We need the front half of a toy robot's belly, 60,000 a year. It joins chest to hips, holds the battery and anchors two arm cables. It shows below the chest and should look like bright metal.

Measure x from the middle, y forward from the seam with the rear half, z from the floor.

- Chest: 2 mm wall. Its outside is 74 wide and reaches y 34 at z 204; 100 and y 41 at z 222. Two 3 mm pegs at x ±26, z 227. Lens seat 26 across at z 241; trim peg 3.2 at x 0, z 222.
- Hips: top face z 198, 2 thick, opening x ±20.15, y to 14.15.
- Battery: 53 x 7 x 34.5 high, from z 202.5, centred on the seam, with 1.5 foam to squeeze by a third.
- Cables: 4 mm, leaving at x ±38, z 210.5, 35 degrees downward, each with a 7.5 x 2.5 ferrule. A child may pull with 30 N.
- Rear half: 2.3 x 8 tapping screws at x ±39, z 238.

The piece has to nest in the chest, lock into the hips and clamp soft things, all from one side of a flat seam. That suits an injection moulding in ABS, which also takes the silver spray.

Its skin runs 0.1 mm inside the chest's wall and is 2 mm thick. At the bottom a neck 40 mm wide passes the hip opening, and a flange 47 mm wide catches under the top face.

Ribs at x ±16 stop 4.5 mm from the seam. The battery's half thickness is 3.5 mm, so the foam is squeezed from 1.5 to 1.0 mm. The ribs are 0.7 mm thick near the seam and have 0.5 degrees of draft a side, which makes 1.2 mm at the skin that shows below the chest, or 60% of its wall. Started at 1.2 mm with 0.6 degrees, they would reach 1.8 mm there, 90%, and leave sink lines in the silver.

Each cable outlet has half a pocket for the ferrule and then narrows to 3.5 mm. With the rear half, the shoulder has about 35 mm², so 30 N makes only 0.9 MPa.

Two ears rise beside the open top to carry the screw bosses. Holes clear the chest's pegs, the trim's peg and the lens seat.

The model, in CadQuery:

```python
"""Abdomen front."""

import math
import cadquery as cq


def polar(r, angle):
    return r * math.cos(math.radians(angle)), r * math.sin(math.radians(angle))


def rect(u0, v0, u1, v1):
    return [(u0, v0), (u1, v0), (u1, v1), (u0, v1)]


def both_sides(points):
    """A symmetric outline from its right half."""
    return [*points, *((-x, z) for x, z in reversed(points))]


WALL = 2
DRAFT, PIN_DRAFT = 0.75, 0.6  # on ribs, bosses and windows
SKIN_DRAFT = 1.5
SHUT_DRAFT = 3.5  # on windows in a side wall, where the mould's halves shut on each other
ROOT_R, FLOOR_R = 0.6, 1.2  # at the roots of ribs and thin walls, and where a shell meets its flat end
PLAY = 0.15  # a side, between mouldings
SCREW_L = 8
PILOT_D = 1.9
BOSS_D = 4.2
SPIGOT = 1.0  # a boss enters its mate
PEG_D = 3.0  # pegs of the chest and its trim
WAIST_X, WAIST_Y, WAIST_Z = 20, 14, 198
TORSO = [(196.3, -34, 34, -27.5, 32, (2.9, 2.7)), (204, -36.8, 36.8, -28.5, 34, (2.8, 2.5)), (212, -43, 43, -31.5, 37, (2.8, 2.4)),
    (222, -50, 50, -35.5, 41, (2.9, 2.3)), (232, -53.3, 53.3, -38, 43, (3, 2.3)), (243, -52, 52, -39, 44, (3.1, 2.3)),
    (256, -48, 48, -38.5, 42, (3.2, 2.4)), (268, -44, 44, -36, 35, (3.2, 2.5)), (284.2, -40.5, 40.5, -31, 27.5, (3.2, 2.5))]
TORSO_START, TORSO_END, TORSO_COUNT = 2.5, 8.2, 24
ABDOMEN_TOP = both_sides([(29.5, 232.5), (33, 243), (60, 243), (60, 300)])
ABDOMEN_SCREWS, CHEST_PEGS = [(39, 238), (-39, 238)], [(26, 227), (-26, 227)]
GLAND, GLAND_TILT, CABLE_D = (38, 210.5), 35, 4
CABLE_GRIP_D, FERRULE_D, FERRULE_L = 3.5, 7.5, 2.5  # at each end the halves pinch the sheath, and trap a ferrule that is crimped on it
GLAND_FERRULE = -0.55
TRIM_PEG = (0, 222)
LENS = (0, 241)
LENS_D = 22
CELL, CELL_Z, CELL_END_GAP = (53, 7, 34.5), 202.5, 0.6  # 703450 pack with its protection board
CELL_GAP = 1


def grown(points, d):
    """A counterclockwise outline, grown all round."""
    corners, out = [cq.Vector(*p) for p in points], []
    for k, c in enumerate(corners):
        a = (c - corners[k - 1]).normalized()
        b = (corners[(k + 1) % len(corners)] - c).normalized()
        f = d / (1 + a.dot(b))
        out.append((c.x + (a.y + b.y) * f, c.y - (a.x + b.x) * f))
    return out


def prism(points, y0, y1, draft):
    """An outline in x and z drawn out from y0 to y1: true size at y0, narrowing by the draft."""
    more = -abs(y1 - y0) * math.tan(math.radians(draft))
    return (
        cq.Workplane("XZ", origin=(0, y0, 0))
        .polyline(points).close()
        .workplane(offset=y0 - y1)
        .polyline(grown(points, more)).close()
        .loft(ruled=True)
    )


def rod(place, d, y0, y1, draft):
    """A round at (x, z) from y0 up to y1: d across at y0, narrowing by the draft."""
    base = cq.Plane(origin=(place[0], y0, place[1]), xDir=(0.6, 0, 0.8), normal=(0, 1, 0))
    tip = d / 2 - (y1 - y0) * math.tan(math.radians(draft))
    return cq.Solid.makeCone(d / 2, tip, y1 - y0).moved(base.location)


def pair(shape):
    """A right-hand feature with its left-hand twin."""
    return shape.mirror("YZ", union=True)


def beyond(y=0.0, reach=500):
    """All that lies on the other side of the seam."""
    return (
        cq.Workplane("XY")
        .box(2 * reach, reach + y, 2 * reach, centered=(True, False, True))
        .translate((0, -reach, 0))
    )


def arch(s, lo, hi, base, high, power, slope, tilt):
    """Half a section, from its base out to the given height, leaning in by the draft."""
    middle, half = (lo + hi) / 2, (hi - lo) / 2
    lean = min(slope * high, 0.6 * half)
    fine = []
    for k in range(201):
        t = k * math.pi / 200
        r = math.sin(t) ** (2 / power) if 0 < k < 200 else 0
        across = math.copysign(abs(math.cos(t)) ** (2 / power), math.cos(t))
        fine.append(cq.Vector(middle + (half - lean * r) * across, base + high * r, s + tilt * high * r))
    run = [0]
    for a, b in zip(fine, fine[1:]):
        run.append(run[-1] + (b - a).Length)
    points = [fine[0]]
    for k in range(1, 12):
        d = run[-1] * k / 12
        i = max(j for j, length in enumerate(run) if length <= d)
        points.append(fine[i] + (fine[i + 1] - fine[i]) * ((d - run[i]) / (run[i + 1] - run[i])))
    points.append(fine[-1])
    ways = [cq.Vector(-lean, way * high, way * tilt * high).normalized() * (run[-1] / 12) for way in (1, -1)]
    return cq.Edge.makeSpline(points, tangents=ways, parameters=list(range(13)), scale=False)


def closed_end(row, depth, how):
    """Rows that close an end over a depth: as a "dome", or "flat" with a rounded edge."""
    s, lo, hi, under, over, n = row
    middle, rows = (lo + hi) / 2, []
    for f in (0.15, 0.3, 0.45, 0.6, 0.75, 0.87, 0.95, 0.99, 1):
        drop = 1 - math.sqrt(1 - f * f)
        size, edge = (1, abs(depth) * (1 - f)) if how == "flat" else (f, 0)
        rows.append((s + depth * drop, middle + (lo - middle) * size + edge, middle + (hi - middle) * size - edge,
            under * size + edge, over * size - edge, n))
    return rows


def even(rows, count):
    """Rows at even steps, on curves that pass through the given ones and never overshoot them."""
    steps = [math.hypot(b[0] - a[0], max(abs(v - u) for u, v in zip(a[1:5], b[1:5]))) for a, b in zip(rows, rows[1:])]
    rates = [[(v - u) / h for u, v in zip(a, b)] for a, b, h in zip(rows, rows[1:], steps)]
    slopes = [rates[0], *([2 * p * q / (p + q) if p * q > 0 else 0 for p, q in zip(a, b)] for a, b in zip(rates, rates[1:])), rates[-1]]
    out = []
    for i in range(count):
        s, k = i * sum(steps) / (count - 1), 0
        while k < len(steps) - 1 and s > steps[k]:
            s, k = s - steps[k], k + 1
        t, h = s / steps[k], steps[k]
        out.append([(1 + 2 * t) * (1 - t) ** 2 * a + t * (1 - t) ** 2 * h * p + t * t * (3 - 2 * t) * b + t * t * (t - 1) * h * q
            for a, b, p, q in zip(rows[k], rows[k + 1], slopes[k], slopes[k + 1])])
    return out


def slope(rows, k, i):
    """How fast value i changes along the rows, about row k."""
    a, b = rows[max(k - 1, 0)], rows[min(k + 1, len(rows) - 1)]
    return (b[i] - a[i]) / (b[0] - a[0])


def torso_skin(wall):
    """The smooth front of the torso, a wall inside its rows."""
    rows = [(r[0], *(r[i] + wall * math.hypot(1, slope(TORSO, k, i)) * (1 if i % 2 else -1) for i in range(1, 5)), r[5][1])
        for k, r in enumerate(TORSO)]
    first, *middle, last = rows
    start = closed_end((first[0] + wall, *first[1:]), max(TORSO_START - wall, 1), "flat")
    end = closed_end((last[0] - wall, *last[1:]), -max(TORSO_END - wall, 1), "dome")
    rows, wires = even([*start, *middle, *reversed(end)], TORSO_COUNT), []
    for k, (s, lo, hi, under, over, n) in enumerate(rows):
        lean = math.tan(math.radians(SKIN_DRAFT)) * min(math.hypot(1, max(abs(slope(rows, k, i)) for i in (1, 2))), 4)
        base, tilt = -0.5 - 0.04 * wall, math.tan(math.radians(DRAFT)) * (1 - 2 * k / (TORSO_COUNT - 1))
        edge = arch(s, lo, hi, base, over - base, n, lean, tilt)
        wires.append(cq.Wire.assembleEdges([edge, cq.Edge.makeLine(edge.endPoint(), edge.startPoint())]))
    return cq.Workplane(obj=cq.Solid.makeLoft(wires))


c, s = polar(1, -GLAND_TILT)
gland_plane = cq.Plane(origin=(GLAND[0], 0, GLAND[1]), xDir=(0, -1, 0), normal=(-s, 0, c))  # its y runs out along the cable

# the outer form
waist = both_sides([(WAIST_X + 3.5, WAIST_Z - 4.6), (WAIST_X + 3.5, WAIST_Z - 2.35), (WAIST_X, WAIST_Z - 2.35), (WAIST_X, WAIST_Z + 1.5)])
waist_root = cq.selectors.BoxSelector((-WAIST_X - 1, -1, WAIST_Z), (WAIST_X + 1, WAIST_Y + 1, WAIST_Z + 1), boundingbox=True)
gland_profile = (
    cq.Sketch()
    .polygon([(0, -0.3), (6.3, -0.3), (6, 4.3), (0, 4.6), (0, -0.3)])
    .vertices("not(<X or >X)")
    .fillet(1.5)
)
gland = cq.Workplane(gland_plane).placeSketch(gland_profile).revolve(360, (0, 0, 0), (0, 1, 0))
form = (
    torso_skin(WALL + 0.1)
    .cut(prism(ABDOMEN_TOP, -1, 60, -DRAFT), clean=False)
    .union(prism(waist, -1, WAIST_Y, DRAFT), clean=False)
    .cut(beyond(-0.4), clean=False)
    .edges(waist_root)
    .fillet(ROOT_R)
    .clean()
    .union(pair(gland), clean=False)
)
for place, d in [*((p, PEG_D + 0.1) for p in CHEST_PEGS), (TRIM_PEG, PEG_D + 1), (LENS, LENS_D + 5)]:
    form = form.cut(rod(place, d, 29, 60, -DRAFT), clean=False)

# the hollow
start, end = GLAND_FERRULE - 0.07, GLAND_FERRULE + FERRULE_L + 0.07
window = rect(WALL + 0.2 - WAIST_X, WAIST_Z - 6, WAIST_X - WALL - 0.2, WAIST_Z + 3.5)
backing = [(GLAND[0] + h * c - w * s, GLAND[1] + h * s + w * c) for h, w in rect(start - 1.6, -6, start + 1, 6)]
cable = (
    cq.Workplane(gland_plane)
    .polyline([(0, -6), (CABLE_D / 2 + PLAY, -6), (CABLE_D / 2 + PLAY, start - 0.08), (FERRULE_D / 2 + 0.1, start),
        (FERRULE_D / 2 + 0.1, end), (CABLE_GRIP_D / 2, end + 0.1), (CABLE_GRIP_D / 2, 7), (0, 7)])
    .close()
    .revolve(360, (0, 0, 0), (0, 1, 0))
)
rib = prism(rect(16 - 0.35, CELL_Z - 4, 16 + 0.35, 231), 0.6, 60, -0.5)
rib_roots = (
    cq.selectors.BoxSelector((15, 5, 190), (17, 60, 235), boundingbox=True)
    + cq.selectors.BoxSelector((-17, 5, 190), (-15, 60, 235), boundingbox=True)
)
end_rib = prism(rect(CELL[0] / 2 - 3, 223, CELL[0] / 2 + 2.5, 224.2), 0.6, 60, -PIN_DRAFT)
cell = rect(0.3 - CELL[0] / 2 - CELL_END_GAP, CELL_Z, CELL[0] / 2 + CELL_END_GAP - 0.3, CELL_Z + CELL[2])
hollow = (
    torso_skin(2 * WALL + 0.1)
    .faces("<Z").edges(">Y")
    .fillet(FLOOR_R)
    .clean()
    .union(prism(window, WAIST_Y - WALL, -3, -SHUT_DRAFT), clean=False)
    .cut(pair(prism(backing, 0.05, 60, -PIN_DRAFT)), clean=False)
    .union(pair(cable), clean=False)  # the glands hold the cables' ferrules
    .union(beyond(), clean=False)
    .cut(pair(rib), clean=False)  # ribs that hold the cell, thin against sink lines
    .edges(rib_roots)
    .fillet(ROOT_R)
    .clean()
    .cut(pair(end_rib), clean=False)
    .union(prism(grown(cell, 0.3), -2, CELL[1] / 2 + CELL_GAP, DRAFT), clean=False)
)

# the bosses that screws cut into
for place in ABDOMEN_SCREWS:
    hollow = hollow.cut(rod(place, BOSS_D, -SPIGOT, 60, -PIN_DRAFT), clean=False)
    hollow = hollow.union(rod(place, PILOT_D, -SPIGOT - 0.5, -SPIGOT + SCREW_L, PIN_DRAFT), clean=False)

# The hollow takes in all beyond the seam but the spigots that cross it.
result = form.union(beyond(-0.1, 450), clean=False).cut(hollow, clean=False)
```
